Upper link of a 20 kg robot, from shoulder to elbow. Datum: shoulder axis in the shoulder reducer's output face; x to the elbow, y toward the reducers.
- Shoulder reducer: hub 160 mm, six M16 threads at (±49, 0) and (±44, ±33).
- Elbow reducer: axis at x 780, output face at y 90, hub 126 mm, six M12 threads at (±44, 0) and (±39, ±25) from its axis.
- Cable conduit, 39 mm across, with two thinner cables: enters at the shoulder and leaves at the elbow, both on the side away from the reducers. Its support takes two M5 screws 64 mm apart near x 130.
- End stops: two rubber blocks, y 13 to 37, whose faces run 48 mm beside a ray from the shoulder axis, from 108 to 136 mm along it; at the stop this ray stands 7° from x, away from the block. At the elbow a sleeved 40 mm pin, 112 mm from the elbow axis, y 78 to 98; at either stop it stands about 22° from the line between the axes, seen from the elbow axis.
- Zeroing: 8 mm pins from the reducers' side, 135 mm from the shoulder axis and 112 mm from the elbow axis, both on the line between the axes.
- Earth wire: a ring terminal on an M6 screw beside the conduit's support.
- Peak torque: 3,060 N m at the shoulder, 1,400 at the elbow.
- Low mass matters. 200 a year.

This link is swung at every move and has to lead cables, so I make it a hollow box in A356. Sand casting suits the number and forms the 90 mm crank between the two reducer faces without a joint.

At x 450 the section is 84 mm wide and 150 high with 8 mm walls, about 6 under a shallow panel in the outer face. This leaves 68 mm inside for the conduit, and 59 at the narrowest, near x 210. It grows to 224 mm high at the shoulder and 172 at the elbow. The core rests in the two cable openings.

The screws go in from the cable side, their heads in recesses. At the shoulder, 3,060 N m over the six radii, 0.318 m in sum, asks 9.6 kN of friction from each M16. A preload of 80 kN at 0.15 gives 12. Hardened washers spread that preload on the soft casting, to about 210 N/mm². That is above its yield point as cast, so whether the preload lasts is to be tested.

Two cast cams meet the stops. The shoulder cam's ends are shaped to land flat on the rubber. Reamed holes of 8 mm in both cams take the zeroing pins.

The part in CadQuery (millimetres):

```python
"""Link arm.

The origin lies on the shoulder axis, but 175 mm from the brief's datum: the shoulder reducer's output face is at y -175, the elbow reducer's at y -85.
A2 and reducer 2 belong to the shoulder, A3 and reducer 3 to the elbow.
"""

import math
import cadquery as cq


def polar(radius, angle, centre=(0, 0)):
    return (centre[0] + radius * math.cos(math.radians(angle)), centre[1] + radius * math.sin(math.radians(angle)))


def corners(u, v, centre=(0, 0)):
    return [(centre[0] + a * u, centre[1] + b * v) for a, b in ((1, 1), (-1, 1), (-1, -1), (1, -1))]


def shifted(spots, centre):
    return [(u + centre[0], v + centre[1]) for u, v in spots]


def beside(radii, angle, offset):
    """Points on a line that runs parallel to the ray at the angle, so far before it."""
    return [polar(offset, angle - 90, polar(r, angle)) for r in radii]


LINK_LENGTH = 780
ELBOW = (LINK_LENGTH, 0)
A2_LOW, A2_HIGH = -185, 65
PITCH = {3: 0.5, 4: 0.7, 5: 0.8, 6: 1, 8: 1.25, 10: 1.5, 12: 1.75, 16: 2, 20: 2.5, 36: 1.5}
CLEAR = {3: 3.4, 4: 4.5, 5: 5.5, 6: 6.6, 8: 9, 10: 11, 12: 13.5, 16: 17.5, 20: 22}
DRILL_POINT = 140
TAP_RUNOUT = 3  # pitches drilled beyond a thread
STOCK = 3  # on machined faces of castings
DRAFT = 1.5
LEAD_IN = 0.5
REDUCER_2_HUB, REDUCER_2_FLANGE = 160, 37
REDUCER_2_SPOTS = [(49, 0), (-49, 0), *corners(44, 33)]
REDUCER_3_HUB = 126
REDUCER_3_SPOTS = [(44, 0), (-44, 0), *corners(39, 25)]
SUPPORT_SCREWS = [(0, -32), (0, 32)]
OVERRUN = 2  # degrees from the end of a range to its stop
A2_STOP_R, A2_CAM_WIDE = 135, 36
A2_STOP_RADII = (A2_STOP_R - A2_CAM_WIDE / 2, A2_STOP_R + A2_CAM_WIDE / 2)
BUFFER_TOP = 48
A2_ABUTMENT = 180 - (A2_LOW + A2_HIGH) / 2
BUFFER_ANGLE = 60
A2_CAM_ANGLE = A2_ABUTMENT - BUFFER_ANGLE + A2_LOW - OVERRUN
A3_CAM, A3_CAM_WIDE, A3_CAM_LONG = 112, 26, 44
A2_FACE = -175
CASE_2_FACE = A2_FACE + REDUCER_2_FLANGE
A3_FACE, LINK_WALL = -85, 8
LINK_ROWS = [(0, -243, -180, 112, 4.5), (50, -249, -181, 108, 4.5), (130, -255, -182, 93, 4.5), (210, -257, -182, 82, 4.5), (300, -252, -176, 78, 4.5),
             (450, -226, -142, 75, 4.5), (600, -197, -107, 70, 4.5), (690, -172, -101, 76, 4.5), (780, -146, -100, 86, 4.5)]
SHOULDER_HUB_R, ELBOW_HUB_R = 107, 78
SHOULDER_FLOOR, ELBOW_FLOOR = -216, -116
SHOULDER_OPENING = [(-70, 84, 70), (70, 80, 90), (182, 26, 16)]  # half outlines: x, z, corner radius
ELBOW_OPENING = [(622, 24, 14), (720, 64, 80), (846, 64, 58)]
SHOULDER_PAD, ELBOW_PAD, FIXTURE_HALF = (112, -209), (708, ELBOW_FLOOR), 46  # their threads hold the casting for machining
LINK_SUPPORT = (130, -4)
A2_CAM_FACE, A3_CAM_FACE = CASE_2_FACE - 4, A3_FACE + 4
SCOOP_ROWS, SCOOP_HALF = [(212, -258), (232, -255), (300, -250), (450, -224), (572, -200.6), (596, -199)], 50  # the shallow panel in the outer face: x, floor
LINK_PLUGS = [(200, -252, 50), (604, -190, 42)]  # x, seat, z each side
LINK_EARTH, EARTH_SEAT = (165, -8), -189


def both_sides(half):
    """An outline that is symmetric about its first axis."""
    return [*half, *[(u, -v) for u, v in reversed(half)]]


def rod(d, start, end, spots=((0, 0),)):
    """Cylinders between two levels along Y, at spots (x, z)."""
    return cq.Workplane("XZ", origin=(0, start, 0)).pushPoints(list(spots)).circle(d / 2).extrude(start - end)


def block(x, y, z):
    """A box between limits."""
    return cq.Workplane().box(x[1] - x[0], y[1] - y[0], z[1] - z[0], centered=False).translate((x[0], y[0], z[0]))


def turned(profile, spots=((0, 0),)):
    """Revolves corners (radius, y) about the lines along Y through the spots (x, z)."""
    body = cq.Workplane().polyline(profile).close().revolve(360, (0, 0, 0), (0, 1, 0)).val()
    return cq.Workplane(obj=cq.Compound.makeCompound([body.moved(cq.Location((x, 0, z))) for x, z in spots]))


def seat(d, face, spot=(0, 0)):
    """A reducer's seat, 3 mm deep, with a lead-in."""
    r, top = d / 2, face + 3
    return turned([(0, face), (r, face), (r, top - LEAD_IN), (r + LEAD_IN, top), (0, top)], [spot])


def point(d):
    """Height of a drill's point."""
    return d / 2 / math.tan(math.radians(DRILL_POINT / 2))


def tap(size, top, deep, spots):
    """Threaded holes that are drilled from the outer side."""
    d, full = round(size - PITCH[size], 2), deep + TAP_RUNOUT * PITCH[size]
    return turned([(0, top), (size / 2, top), (size / 2, top + deep), (d / 2, top + deep), (d / 2, top + full), (0, top + full + point(d))], spots)


def section(x, y0, y1, z0, z1, n):
    """A full oval across X: n = 2 is an ellipse, 6 nearly square. Both halves lean in from the parting by the draft."""
    y, half, mid, edges = (y0 + y1) / 2, (y1 - y0) / 2, (z0 + z1) / 2, []
    for high in (z1 - mid, z0 - mid):
        lean = min(math.tan(math.radians(DRAFT)) * abs(high), 0.6 * half)
        turns = [k * math.pi / 400 for k in range(401)]
        rise = [abs(math.sin(t)) ** (2 / n) if 0 < k < 400 else 0 for k, t in enumerate(turns)]
        fine = [cq.Vector(x, y + (half - lean * r) * math.copysign(abs(math.cos(t)) ** (2 / n), math.cos(t)), mid + high * r) for t, r in zip(turns, rise)]
        run = [0]
        for a, b in zip(fine, fine[1:]):
            run.append(run[-1] + (b - a).Length)
        points = [fine[0]]
        for k in range(1, 12):
            s = run[-1] * k / 12
            i = sum(length <= s for length in run) - 1
            points.append(fine[i] + (fine[i + 1] - fine[i]) * ((s - run[i]) / (run[i + 1] - run[i])))
        points.append(fine[-1])
        ways = [cq.Vector(0, -lean, way * high).normalized() * (run[-1] / 12) for way in (1, -1)]
        edges.append(cq.Edge.makeSpline(points, tangents=ways, parameters=[float(k) for k in range(13)], scale=False))
    return cq.Wire.assembleEdges(edges)


def even(rows):
    """Rows at even steps, on curves that pass through the given ones without overshoot."""
    steps = [math.hypot(b[0] - a[0], max(abs(v - u) for u, v in zip(a[1:5], b[1:5]))) for a, b in zip(rows, rows[1:])]
    rates = [[(v - u) / h for u, v in zip(a, b)] for a, b, h in zip(rows, rows[1:], steps)]
    slopes = [rates[0], *([2 * p * q / (p + q) if p * q > 0 else 0 for p, q in zip(a, b)] for a, b in zip(rates, rates[1:])), rates[-1]]
    out, count = [], min(max(round(sum(steps) / 25), 10), 40)
    for i in range(count):
        s, k = i * sum(steps) / (count - 1), 0
        while k < len(steps) - 1 and s > steps[k]:
            s, k = s - steps[k], k + 1
        t, h = s / steps[k], steps[k]
        out.append([(1 + 2 * t) * (1 - t) ** 2 * a + t * (1 - t) ** 2 * h * p + t * t * (3 - 2 * t) * b + t * t * (t - 1) * h * q
                    for a, b, p, q in zip(rows[k], rows[k + 1], slopes[k], slopes[k + 1])])
    return out


def lofted(rows, wall=0):
    """A smooth solid through rows (x, y0, y1, z0, z1, n); with a wall, the room inside it."""
    rows = [(x, y0 + wall, y1 - wall, z0 + wall, z1 - wall, n) for x, y0, y1, z0, z1, n in rows]
    return cq.Workplane(obj=cq.Solid.makeLoft([section(*row) for row in even(rows)]))


def cushion(row, way):
    """Rows that close a link round its axis, from the tip up to the given row."""
    x, y0, y1, _, radius, n = row
    y, rows = (y0 + y1) / 2, []
    for f in (0.14, 0.25, 0.4, 0.55, 0.7, 0.82, 0.92, 0.98):
        out = math.sqrt(1 - f * f)
        half = (y1 - y0) / 2 * (1 - out ** n) ** (1 / n)
        rows.append((x + way * radius * out, y - half, y + half, -radius * f, radius * f, n))
    return rows


def link_rows():
    return [(x, y0, y1, -half, half, n) for x, y0, y1, half, n in LINK_ROWS]


def shoulder_cam():
    """Its ends lie flat on the buffers of A2."""
    (near, far), root = A2_STOP_RADII, -196
    profile = (
        cq.Sketch()
        .polygon([(near, root), (far, root), (far, A2_CAM_FACE), (near, A2_CAM_FACE), (near, root)])
        .vertices(">Y")
        .fillet(3)
        .reset()
    )
    ends = (
        cq.Workplane("XZ", origin=(0, A2_CAM_FACE + 1, 0))
        .polyline(both_sides(beside((near - 10, far + 20), A2_CAM_ANGLE, -BUFFER_TOP)))
        .close()
        .extrude(A2_CAM_FACE + 2 - root)
    )
    return cq.Workplane().placeSketch(profile).extrude(64, taper=DRAFT).mirror("XY", union=True).intersect(ends)


def link_scoop():
    return lofted([(x, y - 32, y, -SCOOP_HALF, SCOOP_HALF, 4.5) for x, y in SCOOP_ROWS])


def link_outside():
    rows = link_rows()
    cam = LINK_LENGTH - A3_CAM
    elbow_cam = block((cam - A3_CAM_WIDE / 2, cam + A3_CAM_WIDE / 2), (-108, A3_CAM_FACE), (-A3_CAM_LONG / 2, A3_CAM_LONG / 2))
    return (
        lofted(cushion(rows[0], -1) + rows + cushion(rows[-1], 1)[::-1])
        .union(rod(2 * SHOULDER_HUB_R, -212, A2_FACE + 3))
        .union(rod(2 * ELBOW_HUB_R, -120, A3_FACE + 3, [ELBOW]))
        .union(shoulder_cam())
        .union(elbow_cam.edges("|Y").fillet(8))
    )


def link_opening(half, floor, deep):
    opening = cq.Workplane("XZ", origin=(0, floor, 0)).polyline(both_sides([p[:2] for p in half])).close().extrude(deep)
    for x, _, radius in half:
        opening = opening.edges("|Y").filter(lambda e: abs(e.Center().x - x) < 0.01).fillet(radius)
    return opening


def link_room():
    """The cable way from the shoulder opening to the elbow opening."""
    return (
        lofted(link_rows()[1:], LINK_WALL)
        .cut(rod(176, -270, -160))
        .cut(block((ELBOW_PAD[0] - 16, 800), (ELBOW_FLOOR, -90), (-90, 90)))
        .cut(block((730, 800), (-200, -90), (-90, 90)))
        .cut(block((60, LINK_SUPPORT[0] + 19), (SHOULDER_PAD[1], -170), (-120, 120)))
        .union(link_opening(SHOULDER_OPENING, SHOULDER_FLOOR, 70))
        .union(link_opening(ELBOW_OPENING, ELBOW_FLOOR, 110))
    )


link = link_outside().cut(link_room()).cut(link_scoop())

# reducer seats
link = link.cut(seat(REDUCER_2_HUB, A2_FACE)).cut(seat(REDUCER_3_HUB, A3_FACE, ELBOW))

# hub recess
link = link.cut(rod(134, SHOULDER_FLOOR - 1, SHOULDER_FLOOR + 1.5))

# screw seats and screw holes
elbow_spots = shifted(REDUCER_3_SPOTS, ELBOW)
link = (
    link.cut(rod(29, SHOULDER_FLOOR - 1, SHOULDER_FLOOR + 19, REDUCER_2_SPOTS))
    .cut(rod(23, ELBOW_FLOOR - 1, ELBOW_FLOOR + 14, elbow_spots))
    .cut(rod(CLEAR[16], A2_FACE, SHOULDER_FLOOR + 18, REDUCER_2_SPOTS))
    .cut(rod(CLEAR[12], A3_FACE, ELBOW_FLOOR + 13, elbow_spots))
)

# accessory seats and threads
for x, y, z in LINK_PLUGS:
    link = link.cut(rod(20, y - 8, y, [(x, -z), (x, z)])).cut(tap(8, y, 12, [(x, -z), (x, z)]))

# earth seat and thread
for spot in shifted([(0, 0), (0, 14)], LINK_EARTH):
    link = link.cut(rod(26, EARTH_SEAT - STOCK, EARTH_SEAT, [spot]))
link = link.cut(tap(6, EARTH_SEAT, 10, [LINK_EARTH]))

# fixture threads
for (x, y), deep in ((SHOULDER_PAD, 30), (ELBOW_PAD, 18)):
    link = link.cut(tap(6, y, deep, [(x, -FIXTURE_HALF), (x, FIXTURE_HALF)]))

# support threads
link = link.cut(tap(5, SHOULDER_PAD[1], 12, shifted(SUPPORT_SCREWS, LINK_SUPPORT)))

# zeroing holes, reamed to their floors
for x, y in ((A2_STOP_R, A2_CAM_FACE), (LINK_LENGTH - A3_CAM, A3_CAM_FACE)):
    link = link.cut(turned([(0, y), (4, y), (4, y - 12), (0, y - 12 - point(8))], [(x, 0)]))

result = link
```
